- Feeds natural gas at 1.0 kPa to four valves across the front of a grill: 16.5 kW in all.
- Datum: x from the grill's middle, z from the plane of the valves' feet.
- Valves stand on top at x = -240, 0, 120 and 240. Each foot is 16 mm long in x, with a 5.3 mm spigot 2 mm long pointing down. An O-ring in a groove of 9.6 mm outside diameter seals round the spigot.
- Each valve is pulled down by a clamp that goes round this part. Clamps and two brackets, at x = ±160, are cut to suit its outside.
- All four stems must point the same way.
- Gas comes from the right, through a fitting turned to suit and welded on. The left end is closed by a welded cap.
- A heat shield stands 24 mm behind the valves' line, the control panel 29.8 mm in front.
- Outdoors, 2,000 a year.

Half-inch schedule 40 pipe in stainless 304, 21.3 mm outside with a 2.8 mm wall, fits the space. Its 15.7 mm bore carries 16.5 kW of gas at only about 2 m/s, so the last valve gets the same pressure as the first.

A round pipe gives an O-ring no seat, so four flats are milled 9 mm above the axis. Each is 20 mm long, for the 16 mm foot, and 11.4 mm wide, which covers the 9.6 mm groove. The thick wall pays here: 1.15 mm remains at the thinnest place. A 5.5 mm hole in each flat takes the valve's spigot.

The flats are milled and drilled in one clamping in V-blocks, so the stems come out parallel.

The pipe is 550 mm long. Its ends lie 25 mm beyond the outer flats, which keeps the heat of the end welds away from the sealing faces.

The model, in CadQuery:

```python
"""Manifold. Here z = 0 is the pipe's axis; the valves' feet stand at z = SEAT_H."""

import cadquery as cq

ZONE_W = 240
KNOB_XS = (-ZONE_W, 0, ZONE_W / 2, ZONE_W)
PIPE_D = 21.3
PIPE_WALL = 2.8
PIPE_HALF = 275
SEAT_H = 9
SEAT_L = 20
SEAT_HOLE = 5.5

seats = [(x, 0) for x in KNOB_XS]

pipe = (
    cq.Workplane("YZ")
    .circle(PIPE_D / 2)
    .circle(PIPE_D / 2 - PIPE_WALL)
    .extrude(PIPE_HALF, both=True)
)

result = (
    pipe.copyWorkplane(cq.Workplane("XY", origin=(0, 0, SEAT_H)))
    .pushPoints(seats)  # flat seats for the valves' O-rings
    .rect(SEAT_L, PIPE_D)
    .cutBlind(PIPE_D)
    .pushPoints(seats)
    .hole(SEAT_HOLE, SEAT_H)
)
```
